Two greased spur gears in a vehicle's lift need a cover that keeps grease in and fingers out, and that can be fitted after both shafts are in place. From the wheel's axis, 74 mm above a flat base plate, the pinion lies 60 mm along y; tip radii are 38 and 26 mm. Along x, the teeth run from 0 to 20 and the wheel's hub to 34. A 22 mm shaft passes right through the wheel; a 17 mm shaft reaches the pinion from the low-x side only, where screw heads end at x = -4. M4 threads in the plate are at (45, -24) and (45, 69). A cover lies 124 mm above the plate, and a bridge 118 mm above it where y is below -31. The gears are regreased at the mesh. 60 are needed a year.

The guard must drop over two shafts, so it is a box open at the bottom, with slots that run up from its foot. It also needs lugs, rounded top corners and thin walls on five sides. At 60 a year a mould can't be paid for, so I print it in PA12 powder, which is tough and stands grease.

The walls are 2 mm thick and stay 2 mm outside the tooth tips. Along x the inside runs from -1 to 36, which clears the teeth by 1 mm and the hub by 2 mm. The outer face at -3 passes the screw heads by 1 mm.

The wheel shaft's slots leave 1 mm beside and above it and go through both sides. The pinion's slot is on the low-x side only.

Alone, the guard wouldn't keep fingers out, nor all the grease in: under the shafts its slots are open down to the plate, 24 mm wide and 63 mm high on both sides at the wheel, and 19 by 65.5 mm at the pinion. So a floor piece must close them, and the guard isn't to be used without it. I ask for it as a part of its own, with its own program, printed in PA12 too: a 2 mm floor, 36 by 127 mm, that fits inside the box with 0.5 mm to spare all round, with three upright tongues 2 mm thick, two of them 23 mm wide at their inner face and one 18 mm, in line with the walls. Their tops are 60 mm above the floor's underside, which leaves 3 mm under the wheel's shaft: so the piece slides in along y, from the wheel's end, over a 2 mm bead of polyurethane sealant on the plate, and is pressed down into it; then the guard's slots drop over the tongues. Under the pinion's shaft 5.5 mm stay open, and the widest gap, in the corners there, is 7 mm across: too narrow for a finger.

A plain tongue, so tall and thin, bends by 1 mm under half a newton, and would rub on the gears. So the edges of tongues and slots are bevelled at 45 degrees, which makes them 4 mm wider outside than inside: a tongue that is pushed in meets the wall after 0.5 mm.

Two 4 mm lugs take the M4 screws. An 8 mm hole over the mesh lets grease in without lifting the guard, which is 116 mm high and fits under the bridge.

The part in CadQuery (millimetres):

```python
"""Gear guard. Covers the spur gears and, with a floor piece that closes its slots, keeps their grease in; they are greased through the hole over the mesh.

The program measures from the vehicle's origin: the wheel's axis, at the start of its teeth, lies at (99, 56, 388), and the top of the base plate at z = 314.
"""

import cadquery as cq

skin_t = 2
wall_t = 4
block_t = 10
frame_z = 304
module_z = frame_z + block_t
shaft_y = 56
shaft_z = 388
gear_m = 2
wheel_teeth, pinion_teeth, spur_x = 36, 24, 109
shaft_d = 22
pinion_y = shaft_y + gear_m * (wheel_teeth + pinion_teeth) / 2
gear_guard_x, gear_guard_screws = (96, 137), [(144, 32), (144, 125)]
tongue_h = 60  # of the floor piece, a part of its own, whose tongues close the slots under the shafts
CLEAR = {3: 3.4, 4: 4.5, 5: 5.5, 6: 6.6, 8: 9, 10: 11, 12: 13.5}


def at_z(z):
    return cq.Workplane("XY", origin=(0, 0, z))


def block(x0, x1, y0, y1, z0, z1, radius, edges="|Z"):
    """A box with the selected edges rounded."""
    box = cq.Workplane("XY", origin=(x0, y0, z0)).box(x1 - x0, y1 - y0, z1 - z0, centered=False)
    return box.edges(edges).fillet(radius)


x0, x1 = gear_guard_x
wheel_r, pinion_r = (gear_m * (count / 2 + 1) + 2 for count in (wheel_teeth, pinion_teeth))


def cover(t, x0, x1, low):
    return block(x0, x1, shaft_y - wheel_r - t, pinion_y + pinion_r + t, low, shaft_z + wheel_r + t, 20 + t, "|X and >Z")


slots = [(x0, x0 + skin_t, shaft_y, shaft_d / 2 + 1), (x1, x1 - skin_t, shaft_y, shaft_d / 2 + 1), (x0, x0 + skin_t, pinion_y, 9.5)]  # outer face, inner face, axis, half width


# The room for a tongue is wider outside than inside, so that the tongue can't be pushed in against the gears
def tongue(x, inside, y, half):
    points = [(x, y - half - skin_t), (inside, y - half), (inside, y + half), (x, y + half + skin_t)]
    return at_z(module_z).polyline(points).close().extrude(tongue_h + 1)


part = cover(skin_t, x0, x1, module_z)
for x, y in gear_guard_screws:
    part = part.union(block(x1 - skin_t, x + 7, y - 7, y + 7, module_z, module_z + wall_t, 1))
part = part.cut(cover(0, x0 + skin_t, x1 - skin_t, module_z - 1))
for x, inside, y, r in slots:
    part = part.cut(block(x - 3, x + 3, y - r, y + r, module_z - 20, shaft_z + r, r - 0.5, "|X and >Z"))
    part = part.cut(tongue(x, inside, y, r))
part = part.cut(at_z(module_z).pushPoints(gear_guard_screws).circle(CLEAR[4] / 2).extrude(wall_t, both=True))
part = part.cut(at_z(shaft_z + wheel_r).center(spur_x, shaft_y + gear_m * wheel_teeth / 2).circle(8 / 2).extrude(3, both=True))

result = part
```
